- Closes the open pocket of a roll chuck over the square end of a winding shaft, so that the shaft cannot leave as the chuck turns over.
- Datum: the chuck's axis. The square measures 25 mm, so its top face lies 12.5 mm from the axis.
- The tongue is carried by a sliding steel ring of 56 mm bore, 22 mm long. An M6 screw comes through the ring toward the axis, at mid-length, and reaches to 19 mm from the axis.
- It slides along a slot in the chuck, 13 mm wide.
- Load: 1.7 kN outward, once every turn, at up to 1,000 rpm. The square bears on it over 17 mm of length.
- 80 a year.

Once a turn the roll hangs on this piece, so the load should go straight into the ring and leave the screw alone. The back is therefore milled to the ring's 28 mm radius and lies flat in its bore. The M6 screw only keeps it there.

The face sits 12.7 mm from the axis, 0.2 mm off the square: free enough to slide, and close enough to limit the knock, for the square still crosses that gap and back once a turn. A width of 12 mm leaves 0.5 mm on each side in the slot. Over 17 mm of contact, less the thread's opening, 1.7 kN at rest gives about 10 MPa. The knock is harder: if the chuck's spindle gives only 0.03 mm under that load, a fall through 0.2 mm strikes with 1 + √(1 + 2 × 0.2 / 0.03), nearly five times the load, or about 50 MPa. C45 yields at some 340 MPa, so it takes that without hardening.

The length matches the ring, 22 mm. The M6 thread runs right through, so it can be tapped without a blind end, and the screw grips 9 mm of it. The piece is blackened, since a thicker coating would wear off in the slot.

The model, in FreeCAD:

```python
"""Latch tongue. Its back lies in the ring's bore."""

import FreeCAD as App
import Part
from FreeCAD import Vector

AFT = Vector(0, 1, 0)
SQUARE = 25
CHUCK_D = 56
RING_L = 22
LATCH_W = 12
LATCH_PLAY = 0.2


def tap(p, at, direction, size, depth):
    """A metric thread."""
    return p.cut(Part.makeCylinder(size / 2, depth, at, direction))


face = SQUARE / 2 + LATCH_PLAY
p = Part.makeCylinder(CHUCK_D / 2, RING_L)
p = p.common(Part.makeBox(LATCH_W, CHUCK_D - face, RING_L, Vector(-LATCH_W / 2, face, 0)))
p = tap(p, Vector(0, face, RING_L / 2), AFT, 6, CHUCK_D - face)

result = p
Part.show(result)
```
